When a patrol robot backs into its dock, a sprung contact 10 mm square presses with 20 N on this conductor and passes 7 A at 29.2 V, though the robot may stand 45 mm off to either side and 2 mm high or low. The conductor lies in a pocket 5 mm deep, cut to suit it in an insulating block, and must stand at least 3 mm proud; from its centre, M4 screws reach it from behind at 40 mm to each side, entering by up to 5 mm, and one of them also clamps the supply lead. The opposite pole's centre is 35 mm away, the face meets wind-blown rain and thousands of dockings, and 240 are needed a year.

The contact and its errors cover 100 × 14 mm. I make the strip 122 × 18 mm, which leaves a flat face of 120 × 16 mm inside a 1 mm bevel. The bevel only takes off the sharp edge: a contact within the stated errors never reaches it, and one that landed beside the strip and slid toward it would still catch on the 3 mm of upright side below the bevel. The two poles stay 17 mm apart.

Brass C360 conducts well, doesn't rust, and mills and taps cleanly from flat bar. Steel would rust where the contact rubs off any plating.

No screw may show in the face, so both M4 threads are blind and cut from behind. A 6.2 mm thread takes the 5 mm of screw. Its core hole goes 7.6 mm deep, so a 9 mm strip keeps 1.4 mm of metal in front. The hole must be finished with a flat-bottomed 3.3 mm drill, as drawn: a usual 118° point would run 1 mm deeper and leave only 0.4 mm. In the 5 mm pocket the 9 mm strip stands 4 mm proud. The ends have 3.5 mm corner radii, which a 7 mm cutter or smaller can match in the pocket.

The model, in CadQuery:

```python
"""Charging strip."""

import cadquery as cq

PITCH = {3: 0.5, 4: 0.7, 5: 0.8, 6: 1.0}
SIDES = (-1, 1)
STRIP_L = 122
STRIP_H = 18
STRIP_T = 9
STRIP_R = 3.5
STRIP_BEVEL = 1
STRIP_SCREW = 40
STRIP_THREAD = 6.2


def core_depth(d, depth):
    """How deep a blind hole is drilled for a thread of this depth."""
    return depth + 2 * PITCH[d]


def blind_thread(body, points, d, depth):
    """Cut blind tapped holes into the underside of a body."""
    return (
        body.faces("<Z").workplane(origin=(0, 0, 0))
        .pushPoints(points).hole(d - PITCH[d], core_depth(d, depth))
        .faces("<Z").workplane(origin=(0, 0, 0))
        .pushPoints(points).hole(d, depth)
    )


strip = (
    cq.Workplane("XY")
    .box(STRIP_L, STRIP_H, STRIP_T, centered=(True, True, False))
    .edges("|Z").fillet(STRIP_R)
    .faces(">Z").edges().chamfer(STRIP_BEVEL)
)
strip = blind_thread(strip, [(s * STRIP_SCREW, 0) for s in SIDES], 4, STRIP_THREAD)

result = strip
```
